- Job: carry a strapped-on battery and an action camera, 400 g together, above a quadcopter's electronics. At 10 g that is 40 N, down or up, near the middle.
- Positions in mm from the frame's centre, x across, y forward.
- It rests on eight standoffs, 5 across, tapped M3: (±16.1, 50.9), (±15, ±26.4) and (±11.4, -73.3).
- Propeller discs leave 48 clear across the frame at y ±66.
- Two upright camera plates, x 9.7 to 12.7 each side, need steadying at the top. Each has a tab 3 thick from y 46.5 to 50.5 and rises past the deck ahead of y 56.7.
- The battery lead passes through, and wires lie against the underside.
- Output: 5,000 a year. The shop works in flat sheet and has no carbon or glass laminate; its own stock serves for fit frames, and material for flight must be ordered.

The longest span under the battery is 52.8 mm, between the middle standoffs. Taken as a simple beam, 40 N gives 528 N mm. The two chevron windows amidships are only 10 mm wide, which leaves two 11.8 mm rails; at 2 mm thick they see 34 MPa. A 1.5 mm deck would see 60 MPa.

The deck is 137 mm long. It swells to 39.6 mm at the front and middle standoffs and is narrower elsewhere, so it stays inside the 48 mm between the propellers. Larger windows sit fore and aft of the battery's middle and let the lead through.

Slots with 0.1 mm of play take the camera plates' tabs, and notches in the front edge let the plates rise past. All chamfers are on the lower face, where wires lie and tabs enter, so the phenolic sheet is routed in one set-up and then tumbled. Flying decks use carbon.

CAD program (build123d, mm):

```python
"""Top deck. Chamfered on the lower face, where wires lie and the tabs go in."""

from build123d import *

EDGE = 0.3  # chamfer that keeps the cut edges from wires and fingers; the other edges are broken by tumbling
M3_CLEAR = 3.2
DECK_T = 2
NOSE_POST, TAIL_POST = (16.1, 50.9), (11.4, -73.3)
MIDDLE_POST = (15, 26.4)  # one pair ahead of the frame's centre, one behind
CHEEK_X = 12.7
CHEEK_T = 3
TAB_PLAY = 0.1
SLOT_IN, SLOT_OUT = CHEEK_X - CHEEK_T - TAB_PLAY / 2, CHEEK_X + TAB_PLAY / 2
RELIEF_D, RELIEF_INSET = 1.2, 0.25  # drilled corners of notches and slots
DECK_TAB = (46.5, 50.5)
DECK_NOTCH_END = 56.5
DECK_NECK, DECK_EAR, DECK_BODY = 14.5, 19.8, 16.8
DECK_EDGE = [
    (0, 57, 20), (SLOT_IN, 58.8, 0.5), (SLOT_IN, DECK_NOTCH_END, 0), (SLOT_OUT, DECK_NOTCH_END, 0), (SLOT_OUT, 59.4, 0.5), (14, 59.4, 1),
    (DECK_EAR, 53.2, 3), (DECK_EAR, 49.3, 3), (DECK_NECK, 43, 3),
    (DECK_NECK, 34.4, 3), (DECK_EAR, 27.8, 3), (DECK_EAR, 24.6, 3), (DECK_BODY, 20, 3),
    (DECK_BODY, -20, 3), (DECK_EAR, -24.6, 3), (DECK_EAR, -27.8, 3), (DECK_NECK, -34.4, 3),
    (DECK_NECK, -77.4, 3), (8.8, -77.4, 2), (0, -67.2, 1.5),
]
DECK_WINDOW = [(9, 37.6, 1.2), (9, 26.9, 1.2)]
FRONT_CHEVRON = [(0, 22, 2), (9, 26.2, 0.8), (9, 20, 2), (0, 15.8, 2)]
CHEVRON = [(0, 2, 2), (5, 4.3, 1), (5, -1.7, 1.5), (0, -4, 2)]  # narrow, so that wide rails carry the battery
CHEVRON_PITCH, CHEVRONS = 14, 2
DECK_SLOT = [(9.6, -27.5, 0.8), (7.7, -55.5, 0.8), (3.6, -49, 2), (3.6, -31, 2)]


def mirror_x(corners):
    return [(-c[0], *c[1:]) for c in corners]


def mirror_y(corners):
    return [(c[0], -c[1], *c[2:]) for c in corners]


def both_sides(half):
    """A whole outline from its right half."""
    return half + mirror_x([c for c in half if c[0]])[::-1]


def pair(place):
    return [place, *mirror_x([place])]


def four(place):
    return pair(place) + mirror_y(pair(place))


def rectangle(x0, y0, x1, y1, radius=0):
    return [(x0, y0, radius), (x1, y0, radius), (x1, y1, radius), (x0, y1, radius)]


def profile(corners):
    """The face inside an outline."""
    with BuildSketch(mode=Mode.PRIVATE) as sketch:
        with BuildLine():
            FilletPolyline([c[:2] for c in corners], radius=[c[2] for c in corners], close=True)
        make_face()
    return sketch.sketch


def flat_edges(part, *levels):
    return [edge for z in levels for edge in part.edges() if all(abs((edge @ t).Z - z) < 1e-4 for t in (0, 0.5, 1))]


def reliefs(corners, window=False):
    """Where a drill clears each square inside corner of an outline, so that a tab seats in it."""
    points = [Vector(c[:2]) for c in corners]
    turn = sum(a.cross(b).Z for a, b in zip(points, points[1:] + points[:1]))
    places = []
    for k, point in enumerate(points):
        back, on = (points[k - 1] - point).normalized(), (points[(k + 1) % len(points)] - point).normalized()
        if corners[k][2] == 0 and (on.cross(back).Z * turn > 0) == window:
            centre = point + (back + on) * RELIEF_INSET
            places.append((centre.X, centre.Y))
    return places


def tab_slots(y0, y1):
    slot = rectangle(SLOT_IN, y0, SLOT_OUT, y1)
    return [slot, mirror_x(slot)]


END_POSTS, MIDDLE_POSTS = pair(NOSE_POST) + pair(TAIL_POST), four(MIDDLE_POST)
DECK_OUTLINE = both_sides(DECK_EDGE)
DECK_WINDOWS = [both_sides(DECK_WINDOW), both_sides(FRONT_CHEVRON),
                *[[(x, y - k * CHEVRON_PITCH, r) for x, y, r in both_sides(CHEVRON)] for k in range(CHEVRONS)], DECK_SLOT, mirror_x(DECK_SLOT)]
DECK_SLOTS = tab_slots(DECK_TAB[0] - TAB_PLAY / 2, DECK_TAB[1] + TAB_PLAY / 2)
DECK_RELIEFS = reliefs(DECK_OUTLINE) + [p for slot in DECK_SLOTS for p in reliefs(slot, window=True)]

with BuildPart() as deck:
    with BuildSketch():
        add(profile(DECK_OUTLINE))
        for window in DECK_WINDOWS + DECK_SLOTS:
            add(profile(window), mode=Mode.SUBTRACT)
    extrude(amount=DECK_T, dir=(0, 0, 1))
    chamfer(flat_edges(deck, 0), EDGE)
    with Locations(END_POSTS + MIDDLE_POSTS):
        Hole(M3_CLEAR / 2)
    with Locations(DECK_RELIEFS):
        Hole(RELIEF_D / 2)

result = deck.part
```
